- Purpose: pass torque from a motor pinion to a brush gear in the track drive of a pool robot.
- Both neighbours have 17 teeth, module 1.5, 20°. Their axes lie 46.5 mm from this gear's axis, 176° apart round it.
- It turns freely on a plastic wheel hub that itself turns the other way at 26 rpm. The hub is 32.8 across at x 162 and 33.1 at x 172.4 (x outward from the robot's middle, mm).
- Axial room: a fixed collar at x 161.7, the hub's shoulder at x 172.4.
- Speed 45 rpm. Tooth force 42 N, peak 84 N, at both meshes; the two add up on the hub.
- Runs in pool water with fine grit, without grease.
- Two in each robot, 40,000 a year.

The centre distance sets the teeth: 2 x 46.5 / 1.5 - 17 = 45.

Running on a plastic hub without grease asks for acetal. Injection moulding gives teeth and bore in one shot.

- The face is 10 wide, which leaves 0.7 of end play in the room given. At the 84 N peak the root stress is about 84 / (10 x 1.5 x 0.4) = 14 MPa, low for acetal.
- The bore follows the hub's taper of 0.8° a side with 0.2 of play, so the draft that the mould needs does not become wobble.
- The two mesh forces push the same way: 168 N at peak over 33 x 10 mm is 0.5 MPa on the hub.
- A ring 3.6 deep is cored out of each face. It leaves a 2.8 web between a rim and a hub of about 3, so the gear cools evenly and stays round.
- Backlash of 0.25 leaves room for grit and swelling.

CAD program (CadQuery, mm):

```python
"""Intermediate gear."""

import math
import cadquery as cq

TRACK_X0 = 162
HUB_D = 33
WHEEL_PLAY, HUB_DRAFT = 0.2, 0.8  # bore and journal taper alike, so that the play is the same all along a hub
MODULE = 1.5
Z_SUN = 45
BACKLASH = 0.25


def tan(degrees):
    return math.tan(math.radians(degrees))


def polar(r, degrees):
    return r * math.cos(math.radians(degrees)), r * math.sin(math.radians(degrees))


def turned(profile):
    """A revolve about the x axis, of the closed profile (h, diameter)."""
    return cq.Workplane("XY").polyline([(h, d / 2) for h, d in profile]).close().revolve(360, (0, 0), (1, 0))


def gear(teeth, x, thin=0.0):
    """The outline of an involute gear at x, a tooth toward +y."""
    r = MODULE * teeth / 2
    base, inv = r * math.cos(math.radians(20)), lambda a: math.tan(a) - a
    low, high = r - 1.25 * MODULE - thin, r + MODULE - thin
    width = math.pi * MODULE / 2 - (BACKLASH / 2 + 2 * thin)
    half = lambda q: math.degrees(width / (2 * r) + inv(math.radians(20)) - inv(math.acos(min(base / q, 1))))
    mid, pitch = (low + high) / 2, 360 / teeth
    wire = cq.Workplane("YZ", origin=(x, 0, 0)).moveTo(*polar(low, -half(low)))
    for k in range(teeth):
        at = lambda q, a: polar(q, k * pitch + a)
        wire = (
            wire.threePointArc(at(mid, -half(mid)), at(high, -half(high)))
            .threePointArc(at(high, 0), at(high, half(high)))
            .threePointArc(at(mid, half(mid)), at(low, half(low)))
            .threePointArc(at(low, pitch / 2), at(low, pitch - half(low)))
        )
    return wire.close().val()


def toothed(teeth, a, b):
    """Teeth from a to b, with half a degree of draft."""
    return cq.Workplane(obj=cq.Solid.makeLoft([gear(teeth, a), gear(teeth, b, abs(b - a) * tan(0.55))], True))


def hub_diameter(x):
    """The outside of a wheel's hub, on which the intermediate gear runs."""
    return HUB_D - WHEEL_PLAY + 2 * (x - TRACK_X0) * tan(HUB_DRAFT)


a, b = TRACK_X0 + 0.1, 172.1
bore = turned([
    (a - 1, 0),
    (a - 1, hub_diameter(a - 1) + WHEEL_PLAY),
    (b + 1, hub_diameter(b + 1) + WHEEL_PLAY),
    (b + 1, 0),
])
sun = toothed(Z_SUN, a, b).cut(bore)
for x, floor in ((a - 1, a + 3.6), (b + 1, b - 3.6)):
    sun = sun.cut(turned([(x, HUB_D + 5.4), (x, 57.6), (floor, 57.4), (floor, HUB_D + 5.6)]))

result = sun
```
